- Push rod that shuts the jaw of a suture passer; it moves 1.25 mm forward.
- Datum: tube axis at the handle's front; x forward, y up, mm.
- Guides: bores of 3.8 mm in the handle, 3.7 mm from x = -18 to 123.5, then 3.6 mm to 132.
- Drive: two round trigger lobes, 3 mm across and 1.8 mm apart, at (-23.6, 0.5), one on each side of the needle. They swing on a pivot 5 mm below, with necks under them.
- Output: jaw link, 1.5 mm thick, on a 1 mm pin at (128.8, 0).
- Needle: slides lengthwise through the same bores, threaded in from the rear. Its 1.6 mm rod reaches x = 112.4; ahead of that is a strip of 1.5 × 0.25 mm that buckles unless confined.
- Load: 475 N push; a light pull to reopen.
- Washed, steamed at 134 °C; 1,500 a year.

Rod and needle share one bore, so the actuator is a 3.5 mm round rod with a 1.7 mm groove along its underside. The groove's roof lies near the axis as far as x = 112.5. Then it comes down to 1.15 mm below the axis, close over the thin strip. A funnel at the rear leads the point in.

The lobes enter side notches 3.05 mm wide, with 0.05 mm of play. Between them a waist of 1.6 mm remains. That is enough, because the push goes into the notches' front walls and the waist carries only the reopening pull. The rear walls lean back 25° to clear the lobes' necks.

A 1.6 mm clevis takes the link. Its pin hole has at most 0.8 mm of metal below it, which is thin.

As a free strut the rod would buckle at an estimated 310 N, so it depends on the tube. It is drawn 420, milled, then hardened between plates to stay straight.

CAD program (OpenSCAD, mm):

```openscad
// Actuator.

$fn = 96;

JAW_PLAY = 0.06;
TRIGGER_PIVOT = [-23, -4.5];
LOBE_ARM = 5;
SHAFT_D = 4.5;
ACTUATOR_D = 3.5;
ACTUATOR_FROM = -30.5;
ACTUATOR_TO = 130.3;
GROOVE_W = 1.7;
GROOVE_ROOF = 0.05;
GROOVE_LIP = -1.35;
GROOVE_TO = 112.5;  // past the rod's stroke the roof comes down to the blade
GROOVE_RAMP_L = 5;
BLADE_ROOF = -1.15;
FUNNEL_Y = -0.7;
FUNNEL_D = 4.6;
WAIST_W = 1.6;
NOTCH_W = 3.05;
CLEVIS_L = 3.5;
NOTCH_FLARE = 25;  // below the axis the rear wall leans back, clear of the lobes' necks
SEAM = 123;
JAW_PIVOT = [11, -0.35];
LINK_PIN_D = 1;
JAW_OPEN = 38;
FORK_W = 1.6;
HEEL_ARM = 1.95;
HEEL_ANGLE = 68;
JAW_LINK_AT = [128.8, 0];
eps = 0.01;

function polar(length, angle) = length * [cos(angle), sin(angle)];

UPPER_AT = [SEAM, 0] + JAW_PIVOT;
HEEL_PIN_AT = UPPER_AT + polar(HEEL_ARM, HEEL_ANGLE + JAW_OPEN);
HEEL_PIN_SHUT = UPPER_AT + polar(HEEL_ARM, HEEL_ANGLE) - JAW_LINK_AT;
PUSH = HEEL_PIN_SHUT.x - sqrt(pow(norm(HEEL_PIN_AT - JAW_LINK_AT), 2) - pow(HEEL_PIN_SHUT.y, 2));
TRIGGER_SWING = 2 * asin(PUSH / 2 / LOBE_ARM);
LOBE = polar(LOBE_ARM, 90 + TRIGGER_SWING / 2);
LOBE_AT = TRIGGER_PIVOT + LOBE;
NOTCH = [
    [NOTCH_W / 2, -SHAFT_D],
    [NOTCH_W / 2, SHAFT_D],
    [-NOTCH_W / 2, SHAFT_D],
    [-NOTCH_W / 2, 0],
    [-NOTCH_W / 2 - SHAFT_D * tan(NOTCH_FLARE), -SHAFT_D]
];

// Round rod with a flat along its underside
module rod() {
    translate([ACTUATOR_FROM, 0, 0])
        rotate([90, 0, 90])
            linear_extrude(ACTUATOR_TO - ACTUATOR_FROM)
                intersection() {
                    circle(d = ACTUATOR_D);
                    translate([GROOVE_LIP, -ACTUATOR_D])
                        square(2 * ACTUATOR_D);
                }
}

// Groove for the needle, and the funnel that leads into it
module groove() {
    linear_extrude(GROOVE_W, center = true)
        polygon([
            [ACTUATOR_FROM - eps, -ACTUATOR_D],
            [ACTUATOR_TO + eps, -ACTUATOR_D],
            [ACTUATOR_TO + eps, BLADE_ROOF],
            [GROOVE_TO + GROOVE_RAMP_L, BLADE_ROOF],
            [GROOVE_TO, GROOVE_ROOF],
            [ACTUATOR_FROM - eps, GROOVE_ROOF]
        ]);
}

module funnel() {
    translate([ACTUATOR_FROM + FUNNEL_D / 2, FUNNEL_Y, 0])
        rotate([0, -90, 0])
            cylinder(h = FUNNEL_D, r1 = 0, r2 = FUNNEL_D);
}

// Notches for the trigger's lobes
module notches() {
    for (z = [WAIST_W / 2, -WAIST_W / 2 - ACTUATOR_D])
        translate([LOBE_AT.x, 0, z])
            linear_extrude(ACTUATOR_D)
                polygon(NOTCH);
}

// Clevis for the jaw link
module clevis() {
    translate([ACTUATOR_TO, 0, 0])
        rotate([90, 0, 0])
            linear_extrude(2 * ACTUATOR_D, center = true)
                hull()
                    for (side = [-1, 1])
                        translate([side * (CLEVIS_L - FORK_W / 2), 0])
                            circle(d = FORK_W);
}

module link_hole() {
    translate(JAW_LINK_AT)
        cylinder(h = 2 * ACTUATOR_D, d = LINK_PIN_D + JAW_PLAY, center = true);
}

module actuator() {
    difference() {
        rod();
        groove();
        funnel();
        notches();
        clevis();
        link_hole();
    }
}

actuator();
```
